- Output shaft and last wheel of a hobby servo; turns ±90°.
- Datum: underside of the wheel's teeth, on the axis; heights upward, mm.
- Horn: 25-tooth spline, 5.9 across, from 13.1 to 17.0, with an M3 screw in its end.
- Bearings: 6 bore, from 9.0 to 11.5; 5 bore, from -7.2 to -4.2. They take the thrust, with 0.2 of end float.
- Driving pinion: steel, 10 teeth, module 0.5, 20°, shift +0.45, centres 11.0, teeth from 0.1 to 6.0.
- A wheel above, from 6.0, comes within 3.76 of the axis.
- A wheel below, from -3.6 to -2.6, comes within 3.17 of the axis.
- Sensor coupling: grips two flats 2.0 apart, from -9.4 to -7.2.
- A 2 mm spring pin at radius 6 meets the case's stops with 245 N.
- Pocket: 18.1 across.
- 1.47 N m at stall, 74 N sideways at the horn. 50,000 a year.

Wheel, shaft and spline share one axis and one torque, so making them in one piece removes a joint that could slip. Free-cutting brass makes that a quick bar job: turned, hobbed and tapped.

The wheel has 33 teeth and is 17.5 mm across, 0.3 mm clear of the pocket all round. Its teeth are 5.4 mm wide. At 178 N they reach about 230 MPa at the roots, so they keep their full thickness and the pinion alone is shifted.

Above the wheel, a 7.0 mm collar passes the neighbouring wheel by 0.26 mm and bears on the upper bearing. Below, a 5.7 mm neck passes another wheel by 0.32 mm and ends in the shoulder for the lower bearing. Both journals are 0.01 mm under their bores, so the gear slips in.

The spline root is 5.35 mm round a 3 mm thread: 54 MPa in torsion. The thread is 5.5 mm deep. The tang at the bottom carries only the sensor's drag, so two milled flats are enough.

The model, in CadQuery:

```python
"""Output gear. Tang, journals, wheel and spline in one, with the wheel's underside at z = 0."""

from math import acos, cos, pi, radians, sin, tan
import cadquery as cq

LEAD_IN = 0.3
PRESSURE_ANGLE = 20
OUTPUT_WHEEL = (0.5, 33, 0.0, 0.0)  # module, teeth, shift, backlash
WHEEL_GAP = 0.6
HUB = 0.1  # the driving pinion's end stands this far out of the wheel above
THIRD_FACE = 2.4
OUTPUT_FACE = 5.4
THIRD_PINION_TOP = 39.0
THIRD_WHEEL_Z = THIRD_PINION_TOP - HUB - THIRD_FACE
OUTPUT_WHEEL_Z = THIRD_WHEEL_Z - WHEEL_GAP - OUTPUT_FACE
SPLINE_TEETH, SPLINE_D, SPLINE_ROOT_D, SPLINE_LAND = 25, 5.9, 5.35, 0.12
SPLINE_L, SPLINE_FULL_L, SPLINE_CHAMFER, SHAFT_TOP = 3.9, 3.75, 0.4, 47.5
HORN_THREAD, HORN_PITCH, HORN_THREAD_L, HORN_DRILL_L, HORN_SINK_D = 3.0, 0.5, 5.5, 7.0, 3.5
HORN_DRILL_D = HORN_THREAD - HORN_PITCH
UPPER_BEARING_BORE, UPPER_BEARING_Z = 6.0, 39.5
LOWER_BEARING_BORE, LOWER_BEARING_WIDTH, LOWER_BEARING_Z = 5.0, 3.0, 23.3
JOURNAL_PLAY = 0.01
OUTPUT_FLOAT = 0.2
COLLAR_D = 7.0
NECK_D = 5.7
KEY_FLATS = 2.0
TANG_D = 4.4
JAW_H = 2.2
STOP_R = 6.0
STOP_PIN_D = 2.0
OUTPUT_L, COLLAR_H = SHAFT_TOP - OUTPUT_WHEEL_Z, UPPER_BEARING_Z - OUTPUT_FLOAT - OUTPUT_WHEEL_Z
NECK_Z, TANG_ROOT_Z = LOWER_BEARING_Z + LOWER_BEARING_WIDTH - OUTPUT_WHEEL_Z, LOWER_BEARING_Z - OUTPUT_WHEEL_Z
TANG_Z = TANG_ROOT_Z - JAW_H
JOURNAL_D, LOWER_JOURNAL_D = UPPER_BEARING_BORE - JOURNAL_PLAY, LOWER_BEARING_BORE - JOURNAL_PLAY


def tip_d(gear):
    module, teeth, shift, _ = gear
    return module * (teeth + 2 + 2 * shift)


def root_d(gear):
    module, teeth, shift, _ = gear
    return module * (teeth - 2.5 + 2 * shift)


def flank(gear, root, tip):
    """Radius and half the tooth's angle at the root and at three points of the involute."""
    module, teeth, shift, backlash = gear
    alpha = radians(PRESSURE_ANGLE)
    base = module * teeth / 2 * cos(alpha)
    on_base = (pi / 2 + 2 * shift * tan(alpha) - backlash / module) / teeth + tan(alpha) - alpha
    start = max(base, root / 2)
    radii = [start, start + 0.4 * (tip / 2 - start), tip / 2]
    involute = [(r, on_base - tan(acos(base / r)) + acos(base / r)) for r in radii]
    return [(root / 2, on_base)] * (root / 2 < base) + involute


def polar(r, angle):
    return (r * cos(angle), r * sin(angle))


def toothed(gear):
    """The gear's outline, with a tooth on +x; the tips stand a little over size, for the blank to cut them."""
    # The hob rounds the roots, which are drawn sharp
    teeth = gear[1]
    side, pitch = flank(gear, root_d(gear), tip_d(gear) + 0.02), 2 * pi / teeth
    outline = cq.Workplane("XY").moveTo(*polar(side[0][0], side[0][1] - pitch))
    for middle in (k * pitch for k in range(teeth)):
        up = [polar(r, middle - half) for r, half in side]
        down = [polar(r, middle + half) for r, half in reversed(side)]
        for point in up[:-2]:
            outline = outline.lineTo(*point)
        outline = outline.threePointArc(*up[-2:]).lineTo(*down[0]).threePointArc(*down[1:3])
        for point in down[3:]:
            outline = outline.lineTo(*point)
    return outline.close()


def turned(profile):
    """Half section in the xz plane, from (diameter, height) corners."""
    return cq.Workplane("XZ").polyline([(d / 2, z) for d, z in profile]).close()


def drill_point(d):
    return d / 2 / tan(radians(59))


def output_stub():
    """(Diameter, height) corners of the output gear, from the end of its tang up to its wheel."""
    return [(TANG_D - 2 * LEAD_IN, TANG_Z), (TANG_D, TANG_Z + LEAD_IN), (TANG_D, TANG_ROOT_Z), (LOWER_JOURNAL_D, TANG_ROOT_Z + LEAD_IN),
            (LOWER_JOURNAL_D, NECK_Z), (NECK_D, NECK_Z), (NECK_D, -LEAD_IN), (NECK_D + 2 * LEAD_IN, 0), (tip_d(OUTPUT_WHEEL), 0)]


def output_shank():
    """The same from the end of its spline down to its wheel."""
    spline_z = OUTPUT_L - SPLINE_L
    return [(SPLINE_D - 2 * SPLINE_CHAMFER, OUTPUT_L), (SPLINE_D, OUTPUT_L - SPLINE_CHAMFER), (SPLINE_D, spline_z), (JOURNAL_D, spline_z - LEAD_IN),
            (JOURNAL_D, COLLAR_H), (COLLAR_D, COLLAR_H), (COLLAR_D, OUTPUT_FACE)]


drilled_z = OUTPUT_L - HORN_DRILL_L
horn_hole = [(HORN_SINK_D, OUTPUT_L), (HORN_THREAD, OUTPUT_L - (HORN_SINK_D - HORN_THREAD) / 2), (HORN_THREAD, OUTPUT_L - HORN_THREAD_L),
             (HORN_DRILL_D, OUTPUT_L - HORN_THREAD_L), (HORN_DRILL_D, drilled_z), (0, drilled_z - drill_point(HORN_DRILL_D))]
mouth = pi * SPLINE_D / SPLINE_TEETH - SPLINE_LAND

gear = turned(
    [(0, TANG_Z), *output_stub(), (tip_d(OUTPUT_WHEEL), OUTPUT_FACE), *output_shank()[::-1], *horn_hole]
).revolve(360, (0, 0, 0), (0, 1, 0))

tooth_gaps = (
    cq.Workplane("XY")
    .circle(tip_d(OUTPUT_WHEEL))
    .extrude(OUTPUT_FACE)
    .cut(toothed(OUTPUT_WHEEL).extrude(OUTPUT_FACE))
)
gear = gear.cut(tooth_gaps)

# the hob rounds these grooves by 0.04
groove = (
    cq.Workplane("XY", origin=(0, 0, OUTPUT_L - SPLINE_FULL_L))
    .polyline([(SPLINE_ROOT_D / 2, SPLINE_LAND / 2), (SPLINE_ROOT_D / 2, -SPLINE_LAND / 2), (SPLINE_D / 2, -mouth / 2), (SPLINE_D / 2, mouth / 2)])
    .close()
    .extrude(SPLINE_L)
    .val()
)
grooves = cq.Workplane("XY").polarArray(0, 0, 360, SPLINE_TEETH).eachpoint(lambda loc: groove.moved(loc), True)
gear = gear.cut(grooves)

# flats of the tang, with their lead-in
flat = (
    cq.Workplane("XZ")
    .polyline([(KEY_FLATS / 2 - LEAD_IN, TANG_Z), (TANG_D, TANG_Z), (TANG_D, TANG_ROOT_Z), (KEY_FLATS / 2, TANG_ROOT_Z), (KEY_FLATS / 2, TANG_Z + LEAD_IN)])
    .close()
    .extrude(TANG_D, both=True)
)
gear = gear.cut(flat).cut(flat.mirror("YZ"))

stop_pin_hole = cq.Workplane("XY").center(STOP_R, 0).circle(STOP_PIN_D / 2).extrude(OUTPUT_FACE)
result = gear.cut(stop_pin_hole)
```
